- Right-hand cover of a bench instrument's column; its upper half reaches forward beside a screen.
- Datum: x from mid-plane, y rearward from the column's front, z from the base's top. Outer face at x 155.
- Base: M4 screws from below at x 143, y 58 and 122.
- Back cover: inner face at y 169.5; M4 screws from the rear at x 143, z 40, 305, 570.
- Screen surround: meets at y −143; M4 screws from inside at x 143, z 445 and 582.
- Brace: ties the screen surround and both side covers to the column's front, against swaying. Its 1.52 mm flange lies behind this cover's front edge from z 573 to 595, under the heads of the z 582 screws.
- Column front sheet ends at x 98.
- A removable band covers the side forward of y 2.6, from z 283 to 364.5, with upper rear corners of radius 15. Its holder is spot welded inside, just above.
- Top cover's skirt ends at z 595.5.
- Mains inside: an earth stud at x 143, z 95 on the rear edge.
- Hands lean on the screen with 50 N. Ethanol wiping. 200 a year.

The neighbours that it is screwed to meet this cover at its rear, bottom and front edges, so these get flanges and the part needs no frame of its own. It is DC01 steel, 1.52 mm, laser-cut and folded, then powder coated against ethanol after the band's holder is welded in. A 12 mm circle round the 4 mm earth hole is masked on the rear flange's inner face, because the earth lug and its toothed washer must sit on bare steel.

The rear, bottom and upper front flanges are 22 mm wide, room for M4 screws 12 mm in from the outer face. Screws that come from outside need threads in the sheet, so the base and rear holes are 5.4 mm for clinch nuts. The screen's screws pass through plain holes.

The lower front return is 54 mm wide and runs in to x 101, beside the column front. It stops at z 282.5, half a millimetre below the band. The inner corner at z 365 has a 15.5 mm radius to follow the band's.

Small square reliefs where flanges end keep the bends from tearing. The side ends at z 594.5, a millimetre under the skirt.

CAD program (build123d, mm):

```python
"""Right panel."""

from typing import NamedTuple
from build123d import *

UP, DOWN, RIGHT, LEFT, AFT, FORE = (0, 0, 1), (0, 0, -1), (1, 0, 0), (-1, 0, 0), (0, 1, 0), (0, -1, 0)
CUT = Mode.SUBTRACT
CLEARANCE = {3: 3.4, 4: 4.5, 5: 5.5, 6: 6.6}
COUNTERBORE = {3: 6.5, 4: 7.8, 5: 9.5, 6: 11}
WASHER = {4: (9, 4.3, 0.8), 5: (10, 5.3, 1)}
FOOT_H = 17
BASE_T = 18
DECK = FOOT_H + BASE_T
SHEET, BEND_R, FLANGE, GAP = 1.52, 1.6, 22, 0.5
BEND = SHEET + BEND_R
SIDE_X = 155
BACK = 171
TOP = 678
TOP_SEAM = 630
BACK_IN = BACK - SHEET
SIDE_IN = SIDE_X - SHEET
FRONT_X = 98
FRONT_PLAY = 0.25
RETURN_X = 101
FIXING_X = 143
SLOT_Z = (183, 480)
BAND_Z = 318
BAND_TOP = 400
BAND_END_R = 15
CLINCH_HOLE = 5.4
FACE = -179
SEAM = -143
WALL = 3
BRACE_SCREW_Z = 617
WINDOW_Z = 545.5
SCREEN = (244, 160, 20)
SCREEN_BOSS = 8
HEAD_Y = -63
WELL = 9
STATION = 135
STATIONS = [STATION * (k - 1.5) for k in range(4)]
COLUMNS = [STATIONS[2] + WELL * k for k in range(1, 12)]
TRAY_Z = 78
PEDESTAL_H = 30
PEDESTAL_SEAT = 13
TRAY_RAIL_Y = 33
TRAY_BLOCK_X = 38
BAR_L = 480
BAR_Y = -11
TRAY_SENSORS = [(-64, 15), (-72, -1), (-88, 7)]
CODES = [(0, 1), (0, 2), (1, 2), (0,)]
COLUMN_CODE = (2,)
FLAGS = [(x, TRAY_SENSORS[k]) for x, code in zip(STATIONS + COLUMNS, CODES + [COLUMN_CODE] * len(COLUMNS)) for k in code]
BLOCK_Z = 237
BLOCK_H = 53
SEAL_PLATE_H = 16
SEAL_Z = BLOCK_Z + BLOCK_H
FLOOR_Z = SEAL_Z + SEAL_PLATE_H
BLOW_OUT = 2
EJECT = 13
SLAT_Z = FLOOR_Z + BLOW_OUT + EJECT
SLAT_T = 1.9
PISTON_PLATE, PISTON_PLATE_Z = (110, 76, 10), SLAT_Z + SLAT_T
HEAD_SCREWS = [(x * WELL, HEAD_Y + y * WELL) for x in (-5, 0, 5) for y in (-3, 3)]
PLATE = 12
FRAME_TOP = SLOT_Z[1]
UPRIGHT_T = 15
UPRIGHT_Z = 150
LIP = 1.5
ARM_X = 63
ARM_Z = FLOOR_Z + PLATE
ARM_TOP = 435
FLOOR_Y = (-110, -8)
SADDLE_Y = 58
LIFT_RAIL_X = 38
LIFT_RAIL_Z = 315
LIFT_BLOCK_Z = (330, 405)
SCREW_Y = 34
BRACKET_Z = 352
DRIVE_T = 15
DRIVE_X = 38
DRIVE_LEG = 11
MOTOR_Z = 558
BEARING_Z = FRAME_TOP + DRIVE_T
BEARING_HOLES = 29.7
MOTOR_HOLES = 47.14
MOTOR_FLANGE = 5
RAM_Z, RAM_H, RAM_FOOT, RAM_Y = PISTON_PLATE_Z + PISTON_PLATE[2], 63, 10, (-81, -29)
RAM_SCREW_X = 36
PUMP_RAIL_Z = 375
PUMP_BLOCK_Z = 364
HANGER_T = 10
BRIDGE_TOP = ARM_TOP + PLATE
BOARD = (130, 100, 1.6)
BOARD_Z = 390
BOARD_HOLES = (120, 90)
STANDOFF = 10
INLET_Z = 80
INLET_T = 1.9
INLET_Y = BACK_IN - GAP
EARTH_M = 4
EARTHS = [  # the sheet, its thickness, the head of its stud, and the way the wire leaves
    ("Inlet bracket-1", INLET_T, Vector(-40, INLET_Y, 70), UP), ("Inlet bracket-1", INLET_T, Vector(40, INLET_Y, 70), UP),
    ("Left panel-1", SHEET, Vector(-FIXING_X, BACK_IN, 130), RIGHT), ("Right panel-1", SHEET, Vector(FIXING_X, BACK_IN, 130), LEFT),
    ("Back panel-1", SHEET, Vector(80, BACK, 70), UP)]
POST_X = 34
POST_Y = -45
POST_Z = 515


class Guide(NamedTuple):
    """A miniature profile rail and its block."""
    rail_w: float
    rail_h: float
    height: float
    width: float
    length: float
    lift: float
    holes: tuple


class Nut(NamedTuple):
    """A flanged nut on a lead or ball screw."""
    d: float
    lead: float
    body: float
    length: float
    flange: float
    flange_t: float
    holes: float
    m: int


class Bolts(NamedTuple):
    """Like screws of one joint: their heads bear at the seats and point along way; the thread begins after the grip."""
    m: int
    length: float
    grip: float
    way: tuple
    seats: list
    standard: str = "ISO4762"


def corners(a, b, u=0, v=0):
    return [(u + i * a / 2, v + j * b / 2) for i in (-1, 1) for j in (-1, 1)]


def row(count, step, middle=0):
    return [middle + step * (k - (count - 1) / 2) for k in range(count)]


def level(spots, z):
    return [(x, y, z) for x, y in spots]


def both(x):
    return -x, x


MGN12C, MGN15H = Guide(12, 8, 13, 27, 34.7, 3, (15, 20)), Guide(15, 10, 16, 32, 58.8, 4, (25, 25))
PUMP_NUT = Nut(10, 2, 16, 20, 32, 5, 17, 3)
TRAY_HOLES, LIFT_HOLES, PUMP_HOLES = (0, *both(75), *both(175), *both(250)), row(7, 40), row(3, 40)
LIFT_RAIL_Y, HANGER_Y = SADDLE_Y + PLATE + MGN15H.height, RAM_Y[1] + MGN15H.height
UPRIGHT_Y = LIFT_RAIL_Y - LIP
BAY_Y, FRAME_X = UPRIGHT_Y + UPRIGHT_T, FRONT_X + PLATE
SUPPLY_Y, SUPPLY_HOLES = BAY_Y + INLET_T, (UPRIGHT_Z + 35, UPRIGHT_Z + 113)
TRAY_BLOCKS = [(x, HEAD_Y + y) for y in both(TRAY_RAIL_Y) for x in both(TRAY_BLOCK_X)]
LIFT_BLOCKS = [(x, z) for x in both(LIFT_RAIL_X) for z in LIFT_BLOCK_Z]
BOLTS = {  # of the whole instrument; this cover takes the side, back, bezel and brow screws
    "Frame screw": Bolts(6, 25, 11.5, DOWN, [(x, y, DECK - 11.5) for x in both(FRONT_X + PLATE / 2) for y in (14, 80, 146)]),
    "Pedestal screw": Bolts(5, 25, PEDESTAL_SEAT + WASHER[5][2], UP, level(corners(256, 44, 0, HEAD_Y), DECK + PEDESTAL_SEAT + WASHER[5][2])),
    "Upright screw L": Bolts(6, 25, PLATE, LEFT, [(-FRAME_X, UPRIGHT_Y + UPRIGHT_T / 2, z) for z in row(4, 90, 305)]),
    "Upright screw R": Bolts(6, 25, PLATE, RIGHT, [(FRAME_X, UPRIGHT_Y + UPRIGHT_T / 2, z) for z in row(4, 90, 305)]),
    "Drive plate screw": Bolts(6, 25, DRIVE_T, UP, [(x, y, BEARING_Z) for x in both(FRONT_X + PLATE / 2) for y in (SCREW_Y, 70)]),
    "Drive screw": Bolts(5, 20, 9.5, DOWN, level(corners(2 * DRIVE_X - DRIVE_LEG, 30, 0, SCREW_Y), BEARING_Z - 9.5)),
    "Bearing screw": Bolts(4, 20, 10, UP, level(corners(BEARING_HOLES, BEARING_HOLES, 0, SCREW_Y), BEARING_Z + 10)),
    "Lift motor screw": Bolts(4, 12, MOTOR_FLANGE, UP, level(corners(MOTOR_HOLES, MOTOR_HOLES, 0, SCREW_Y), MOTOR_Z + MOTOR_FLANGE)),
    "Lift rail screw": Bolts(3, 12, 5.5, FORE, [(x, LIFT_RAIL_Y - 5.5, LIFT_RAIL_Z + z) for x in both(LIFT_RAIL_X) for z in LIFT_HOLES]),
    "Lift block screw": Bolts(3, 12, 8.5, FORE, [(x, SADDLE_Y + 3.5, z) for at in LIFT_BLOCKS for x, z in corners(*MGN15H.holes, *at)]),
    "Bracket screw": Bolts(5, 16, 6.5, AFT, [(x, SADDLE_Y + 6.5, z) for x, z in corners(30, 18, 0, BRACKET_Z + 24)]),
    "Arm screw": Bolts(5, 16, 6.5, AFT, [(x, SADDLE_Y + 6.5, z) for x in both(ARM_X) for z in row(3, 48, (ARM_Z + ARM_TOP) / 2)]),
    "Floor screw": Bolts(5, 16, 6.5, DOWN, level(corners(2 * ARM_X, 64, 0, HEAD_Y), ARM_Z - 6.5)),
    "Bridge screw": Bolts(5, 20, PLATE, UP, level(corners(2 * ARM_X, 64, 0, HEAD_Y), BRIDGE_TOP)),
    "Hanger screw": Bolts(5, 20, PLATE, UP, [(x, HANGER_Y + HANGER_T / 2, BRIDGE_TOP) for x in both(25)]),
    "Pump rail screw": Bolts(3, 12, 5.5, FORE, [(0, HANGER_Y - 5.5, PUMP_RAIL_Z + z) for z in PUMP_HOLES]),
    "Pump block screw": Bolts(3, 20, 16.5, FORE, [(x, RAM_Y[1] - 16.5, z) for x, z in corners(*MGN15H.holes, 0, PUMP_BLOCK_Z)]),
    "Pump nut screw": Bolts(3, 12, PUMP_NUT.flange_t, UP, level(corners(PUMP_NUT.holes, PUMP_NUT.holes, 0, HEAD_Y), RAM_Z + RAM_H + PUMP_NUT.flange_t)),
    "Pump motor screw": Bolts(4, 12, MOTOR_FLANGE, UP, level(corners(MOTOR_HOLES, MOTOR_HOLES, 0, HEAD_Y), BRIDGE_TOP + MOTOR_FLANGE)),
    "Slat screw": Bolts(3, 8, SLAT_T, DOWN, level(HEAD_SCREWS, SLAT_Z)),
    "Head screw": Bolts(3, 16, 9, UP, level(HEAD_SCREWS, SEAL_Z + 9)),
    "Tray rail screw": Bolts(3, 8, 3.5, DOWN, [(x, HEAD_Y + y, TRAY_Z - 3.5) for y in both(TRAY_RAIL_Y) for x in TRAY_HOLES]),
    "Tray block screw": Bolts(3, 20, 17, DOWN, [(x, y, DECK + PEDESTAL_H - 17) for at in TRAY_BLOCKS for x, y in corners(*MGN12C.holes, *at)]),
    "Bar screw": Bolts(3, 12, 8, DOWN, [(x, HEAD_Y + BAR_Y, TRAY_Z - 8) for x in (*both(BAR_L / 2 - 8), *both(BAR_L / 2 - 25))]),
    "Flag screw": Bolts(3, 5, 0, DOWN, [(at + x, HEAD_Y + y, TRAY_Z) for at, (x, y) in FLAGS]),
    "Supply screw": Bolts(3, 5, INLET_T, FORE, [(0, BAY_Y, z) for z in SUPPLY_HOLES]),
    "Supply plate screw": Bolts(4, 8, INLET_T, AFT, [(x, SUPPLY_Y, z) for x in both(55) for z in SUPPLY_HOLES], "ISO7380"),
    "Board screw": Bolts(3, 8, BOARD[2], AFT, [(x, BAY_Y + STANDOFF + BOARD[2], z) for x, z in corners(*BOARD_HOLES, 0, BOARD_Z)]),
    "Inlet screw": Bolts(3, 10, 2 + INLET_T, AFT, [(x, INLET_Y + 2, INLET_Z) for x in both(20)], "ISO7380"),
    "Inlet bracket screw": Bolts(4, 8, INLET_T, UP, [(x, INLET_Y - 18, DECK + INLET_T) for x in both(52)], "ISO7380"),
    "Front screw L": Bolts(4, 16, PLATE + FRONT_PLAY, LEFT, [(-FRAME_X, 14, z) for z in row(3, 165, 275)]),
    "Front screw R": Bolts(4, 16, PLATE + FRONT_PLAY, RIGHT, [(FRAME_X, 14, z) for z in row(3, 165, 275)]),
    "Side screw": Bolts(4, 16, 11.5, DOWN, [(x, y, DECK - 11.5) for x in both(FIXING_X) for y in (58, 122)]),
    "Hood screw": Bolts(4, 8, SHEET, FORE, [(x, FLOOR_Y[0], (ARM_Z + ARM_TOP) / 2) for x in both(ARM_X)], "ISO7380"),
    "Ram screw": Bolts(4, 20, RAM_FOOT + WASHER[4][2], UP, [(x, HEAD_Y, RAM_Z + RAM_FOOT + WASHER[4][2]) for x in both(RAM_SCREW_X)]),
    "Clamp screw": Bolts(4, 16, 7.5, DOWN, level(corners(155, 32, 0, HEAD_Y), FLOOR_Z - 7.5)),
    "Mast screw": Bolts(4, 8, SHEET, UP, [(POST_X + u, POST_Y, BRIDGE_TOP + SHEET) for u in (12, 22)], "ISO7380"),
    "Post screw": Bolts(4, 8, SHEET, FORE, [(-POST_X - u, -SHEET, POST_Z) for u in (12, 22)], "ISO7380"),
    "Screen screw": Bolts(4, 8, 2, AFT, [(x, FACE + WALL + SCREEN_BOSS + 2, z) for x, z in corners(200, SCREEN[1] + 16, 0, WINDOW_Z)], "ISO7380"),
    "Bezel screw": Bolts(4, 8, SHEET, AFT, [(x, SEAM + SHEET, 480) for x in both(FIXING_X)], "ISO7380"),
    "Brow screw": Bolts(4, 8, 2 * SHEET, AFT, [(x, SEAM + 2 * SHEET, BRACE_SCREW_Z) for x in both(FIXING_X)], "ISO7380"),
    "Brace screw": Bolts(4, 8, SHEET, AFT, [(x, SHEET, BRACE_SCREW_Z) for x in both(70)], "ISO7380"),
    "Back screw": Bolts(4, 8, SHEET, AFT, [(x, BACK, z) for x in both(FIXING_X) for z in row(3, 265, 340)], "ISO7380"),
    "Top screw": Bolts(4, 8, SHEET, UP, [(x, y, TOP) for y in (13, BACK - 13) for x in both(70)], "ISO7380"),
}
DECK_AT = Vector(0, 0, DECK)


def facing(spot, way):
    """A place whose z points along way."""
    return Location(Plane(spot, x_dir=AFT if Vector(way).X else RIGHT, z_dir=way))


def disc(d, z0, z1, mode=Mode.ADD):
    with Locations((0, 0, (z0 + z1) / 2)):
        Cylinder(d / 2, z1 - z0, mode=mode)


def folded(plane, span, *skin, t=SHEET, r=BEND_R):
    """Bent sheet whose outer skin runs anticlockwise through the points, over a span along the plane's normal."""
    with BuildSketch(plane.offset(span[0])) as section:
        with BuildLine():
            Polyline(*skin)
            offset(amount=t, side=Side.LEFT)
        make_face()
        for corner in skin[1:-1]:
            for nearest, radius in ((1, r), (0, r + t)):
                fillet(section.vertices().sort_by_distance(corner)[nearest], radius)
    extrude(section.sketch, span[1] - span[0], dir=plane.z_dir)


def drill(spots, way, d, depth):
    """Holes that open toward way."""
    with Locations(*[facing(spot, way) for spot in spots]):
        disc(d, -depth, 0, CUT)


def seats(name, at=Vector(), deeper=0):
    return [Vector(seat) - at - Vector(BOLTS[name].way) * deeper for seat in BOLTS[name].seats]


def clearance_holes(at, *names, sunk=0):
    for name in names:
        bolts = BOLTS[name]
        drill(seats(name, at), bolts.way, CLEARANCE[bolts.m], bolts.grip)
        if sunk:
            drill(seats(name, at, -sunk), bolts.way, COUNTERBORE[bolts.m], sunk)


def clinch_holes(at, *names):
    for name in names:
        drill(seats(name, at, BOLTS[name].grip), BOLTS[name].way, CLINCH_HOLE, SHEET)


def earth_holes(at, name):
    for sheet, t, head, _ in EARTHS:
        if sheet == name:
            drill([head - at], AFT, EARTH_M, t)


height, band, brow = TOP_SEAM - GAP - DECK, BAND_Z - GAP - DECK, BAND_TOP - DECK
with BuildPart() as panel:
    with BuildSketch(Plane.YZ.offset(SIDE_IN)) as side:
        Polygon((BEND, BEND), (BACK_IN - BEND, BEND), (BACK_IN - BEND, height), (SEAM + BEND, height), (SEAM + BEND, brow), (BEND, brow), align=None)
        fillet(side.vertices().sort_by_distance((BEND, brow, 0))[0], BAND_END_R + GAP)
    extrude(amount=SHEET)
    folded(Plane.XY, (BEND, band), (RETURN_X, 0), (SIDE_X, 0), (SIDE_X, FLANGE))
    folded(Plane.XY, (BEND, height), (SIDE_X, BACK_IN - FLANGE), (SIDE_X, BACK_IN), (SIDE_X - FLANGE, BACK_IN))
    folded(Plane.XY, (brow, height), (SIDE_X - FLANGE, SEAM), (SIDE_X, SEAM), (SIDE_X, SEAM + FLANGE))
    folded(Plane.XZ, (FLANGE - BACK, -FLANGE), (SIDE_X - FLANGE, 0), (SIDE_X, 0), (SIDE_X, FLANGE))
    with BuildSketch(Plane.YZ.offset(SIDE_IN)):  # bend reliefs
        with Locations((BEND, band + 1), (FLANGE - 1, BEND), (BACK - FLANGE + 1, BEND)):
            Rectangle(2, 2)
    extrude(amount=SHEET, mode=CUT)
    clinch_holes(DECK_AT, "Side screw", "Back screw")
    clearance_holes(DECK_AT, "Bezel screw", "Brow screw")
    earth_holes(DECK_AT, "Right panel-1")

result = panel.part
```
